The flush service cover in an oven's side wall has nothing to hold it by. This part lets a technician lift it up and out with the fingertips.

- The cover is 0.91 mm steel and weighs 0.7 kg. It has an opening 44.8 wide and 12.8 high with 2.9 mm corners; its centre is the datum.
- A 4 mm hole lies 15 mm below that centre, for a 3.5 x 9.5 tapping screw from outside.
- Nothing may stand out beyond the cover's outer face except the screw's head.
- Mains wiring lies behind the cover, so no finger or tool may get through.
- Room temperature, dry, seldom used.
- Needed: 2,000 a year.

Live wiring behind the cover rules out a plain hole, so this is a closed pocket. ABS, injection-moulded, gives pocket, flange and screw boss in one piece, and it insulates.

The pocket is 41 x 9 mm at the mouth and 10.9 mm deep. It takes only the fingertips, which push up against its upper wall; that is enough for 0.7 kg. Its lip is 44 x 12 mm, 0.4 mm smaller than the opening all round, and 0.91 mm high, so it ends flush with the cover.

Behind the sheet a 2 mm flange, 52 x 32 mm, laps the opening by 3.6 mm at the sides and top. It reaches further down to carry a 7 mm boss at the screw. The boss hole is 2.7 mm wide and 10 mm long; the screw uses 8.6 mm of it. Walls have 1 degree of draft, and the floor is 2 mm thick.

The part in CadQuery (millimetres):

```python
"""Finger pull. A pocket that shows through the side cover; z = 0 is the cover's inner face."""

import cadquery as cq

RIGHT = (1, 0, 0)
UP = (0, 0, 1)
DOWN = (0, 0, -1)
GA20 = 0.91
PILOT = {2.9: 2.3, 3.5: 2.7}  # for tapping screws
WEB = 1.5
ROOT_R = 0.5
PULL_L = 44
PULL_W = 12
PULL_GAP = 0.4
PULL_SCREW = 15
PULL_PLATE, PULL_DROP, PULL_DEEP, PULL_WALL, PULL_BOSS = (PULL_L + 8, 32), 6, 10, 2, 7


def level(z0, z1, middle=(0, 0)):
    """A workplane at z0 that faces z1."""
    return cq.Workplane(cq.Plane((*middle, z0), RIGHT, UP if z1 > z0 else DOWN))


def pad(size, r, z0, z1, middle=(0, 0), draft=1):
    """A round-cornered rectangle, extruded from z0 to z1; with draft it narrows on the way."""
    section = cq.Sketch().rect(*size).vertices().fillet(r)
    return level(z0, z1, middle).placeSketch(section).extrude(abs(z1 - z0), taper=draft)


def peg(point, d, z0, z1, draft=1):
    """A moulded boss: d across at z0, narrowing toward z1."""
    return level(z0, z1, point).circle(d / 2).extrude(abs(z1 - z0), taper=draft)


def roots(size, z, middle=(0, 0)):
    """Selects the edges at z that lie within a rectangle, a little larger than size."""
    x, y = middle
    dx, dy = size[0] / 2 + 0.2, size[1] / 2 + 0.2
    return cq.selectors.BoxSelector(
        (x - dx, y - dy, z - 0.01), (x + dx, y + dy, z + 0.01), boundingbox=True
    )


pull = pad(PULL_PLATE, 4, 0, -PULL_WALL, (0, -PULL_DROP))

pull = pull.union(pad((PULL_L, PULL_W), 2.5, 0, GA20))
pull = pull.edges(roots((PULL_L, PULL_W), 0)).fillet(PULL_GAP)

pull = pull.union(pad((PULL_L + 1, PULL_W + 1), 3, -PULL_WALL, -PULL_DEEP - PULL_WALL))
pull = pull.edges(roots((PULL_L + 1, PULL_W + 1), -PULL_WALL)).fillet(ROOT_R)
pull = pull.faces("<Z").edges().fillet(PULL_WALL)

pull = pull.union(peg((0, -PULL_SCREW), PULL_BOSS, -PULL_WALL, -PULL_DEEP))
pull = pull.edges(roots((PULL_BOSS, PULL_BOSS), -PULL_WALL, (0, -PULL_SCREW))).fillet(ROOT_R)

pocket = (PULL_L - 2 * WEB, PULL_W - 2 * WEB)
pull = pull.cut(pad(pocket, 1.2, GA20, -PULL_DEEP))
pull = pull.edges(roots(pocket, -PULL_DEEP)).fillet(0.8)

pull = pull.cut(level(0, -PULL_DEEP, (0, -PULL_SCREW)).circle(PILOT[3.5] / 2).extrude(PULL_DEEP))

result = pull
```
